- Opens the nip of a film feed by hand for threading, and leaves it open.
- Datum: the shaft's axis, midway between two upright plates. Their inner faces are at ±600 mm; they are 12 mm thick and bored to suit.
- Two sprung levers, 15 mm thick, lie from 580 to 595 mm on either side. While film runs, their edges stand 4.5 mm from the axis and must be free.
- For threading, both edges are pushed back together by at least 5 mm, against about 390 N each.
- The levers are fitted from inside and slide the last 18 mm outward.
- A hand lever 8 mm thick stays on for good outside the front plate. The rear end needs a retainer that can be undone.
- 20 a year.

One bar across both plates makes the levers move together. It is 20 mm round, with a flat 4 mm from the axis at each lever. With the flats toward the levers there is 0.5 mm of air. After half a turn the round stands 10 mm out and has pushed each edge back by 5.5 mm. The force then points through the axis, so the nip stays open by itself.

Each flat runs from 556 to 598 mm, which covers the lever's 18 mm slide. Both are milled in one clamping, so that they face the same way.

The bar is 1,245 mm long. At the front it passes the hand lever, which leaves an edge for the weld. At the rear it stands 1 mm proud of the plate, with an M10 thread 25 mm deep, so a bolt and washer hold it without braking it. S355 is sawn, milled and tapped. It is zinc-plated only once the hand lever is welded on, as welding on zinc gives off harmful fumes and makes the seam porous.

CAD program (FreeCAD, mm):

```python
"""Release shaft. Its flats stand clear of the nip levers; turned, its round pushes them back."""

import FreeCAD as App
import Part
from FreeCAD import Vector

Z = Vector(0, 0, 1)
BOTH = (-1, 1)

CHASSIS_Y = 600
CHASSIS_PLATE = 12
RELEASE_D = 20
RELEASE_FLAT = 4
RELEASE_FLATS = (556, 598)
RELEASE_ENDS = (-CHASSIS_Y - CHASSIS_PLATE - 20, CHASSIS_Y + CHASSIS_PLATE + 1)


def block(x0, x1, y0, y1, z0, z1):
    """A block or pocket between limits."""
    return Part.makeBox(x1 - x0, y1 - y0, z1 - z0, Vector(x0, y0, z0))


piece = Part.makeCylinder(RELEASE_D / 2, RELEASE_ENDS[1] - RELEASE_ENDS[0], Vector(0, 0, RELEASE_ENDS[0]))
piece = piece.cut(Part.makeCylinder(10 / 2, 25, Vector(0, 0, RELEASE_ENDS[1]), -Z))
for end in BOTH:
    piece = piece.cut(block(RELEASE_FLAT, RELEASE_D, -RELEASE_D, RELEASE_D, *sorted(end * z for z in RELEASE_FLATS)))

result = piece
Part.show(result)
```
